In a robot's wrist, a small bevel pinion drives the torch's rotation. Its shaft bearing needs a seat whose position can be set by shims from both sides, so that the gears mesh with only 0.03 mm of play.

The datum is the joint face between the aluminium wrist body and the steel reducer that turns it.
- Wrist body: 38 mm H7 bore, 8.5 mm deep from the datum, with a 35 mm hole in its floor for the pinion.
- Reducer output: 38 mm recess, 3 mm deep on the other side, with a 14 mm hole in its floor.
- One 0.5 mm shim ring, 26 × 37 mm, lies at each end.
- Bearing: sealed, 10 × 22 × 6 mm. It is put in from the pinion's side.
- A shaft collar of 12.7 mm turns beyond the bearing.
- Peak load on the bearing: about 800 N radially, and 76 N along the shaft, away from the pinion.
- The two bores must be held in line.

300 a year are needed.

Between the floors there are 8.5 + 3 = 11.5 mm. Two 0.5 mm shims leave 10.5 mm for the ring, and thicker or thinner ones move it to set the mesh.

The outside is one cylinder of 37.96 mm. It fills the body's bore and stands 2.5 mm into the reducer's recess, so the same surface also holds the two in line. That is why the bearing doesn't sit straight in the body.

The bearing's seat is 6 mm deep and 0.012 mm under 22 mm, a light press that stops the outer ring from creeping. Behind it the bore steps down to 19 mm. This shoulder takes the 76 N thrust and still clears the 12.7 mm collar by about 3 mm all round.

With 8 mm of wall round the bearing, 800 N is a small load for 7075, which also expands with the aluminium body. Every surface is round, so the ring is turned.

The part in FreeCAD (millimetres):

```python
"""Bearing carrier. z = 0 is its end toward the pinion; the joint face, the brief's datum, is at z = 8."""

import FreeCAD as App
import Part
from FreeCAD import Vector

LEAD_IN = 0.5  # chamfer of seats, spigots and turned edges
SLIP = 0.04
SEAT_FIT = 0.012
WAVE_5 = {"case_d": 78, "case": 18, "output_d": 60, "face": 19.5, "pilot_d": 38, "input_d": 36, "flange_d": 44, "bore": 14}
CARRIER_LONG = 10.5
INNER_BEARING = (10, 22, 6)


def outline(points):
    """The half section of a round piece about z, from (diameter, z) corners."""
    corners = [Vector(d / 2, 0, z) for d, z in points]
    return Part.Face(Part.makePolygon(corners + corners[:1]))


def broken(points, size=LEAD_IN):
    """The corners of a half section, listed anticlockwise, with each square outer edge chamfered."""
    out = []
    for a, b, c in zip([points[-1], *points], points, [*points[1:], points[0]]):
        before, after = (Vector((q[0] - p[0]) / 2, q[1] - p[1], 0) for p, q in ((a, b), (b, c)))
        step = min(size, 0.35 * before.Length, 0.35 * after.Length)
        u, v = before * (step / before.Length), after * (step / after.Length)
        square = b[0] > 0 and u.cross(v).z > 0.99 * step * step
        out += [(b[0] - 2 * u.x, b[1] - u.y), (b[0] + 2 * v.x, b[1] + v.y)] if square else [b]
    return out


BEARING_CARRIER = broken([(INNER_BEARING[1] - SEAT_FIT, 0), (WAVE_5["pilot_d"] - SLIP, 0), (WAVE_5["pilot_d"] - SLIP, CARRIER_LONG), (19, CARRIER_LONG), (19, INNER_BEARING[2]), (INNER_BEARING[1] - SEAT_FIT, INNER_BEARING[2])])

carrier = outline(BEARING_CARRIER).revolve(Vector(0, 0, 0), Vector(0, 0, 1), 360)

result = carrier
Part.show(result)
```
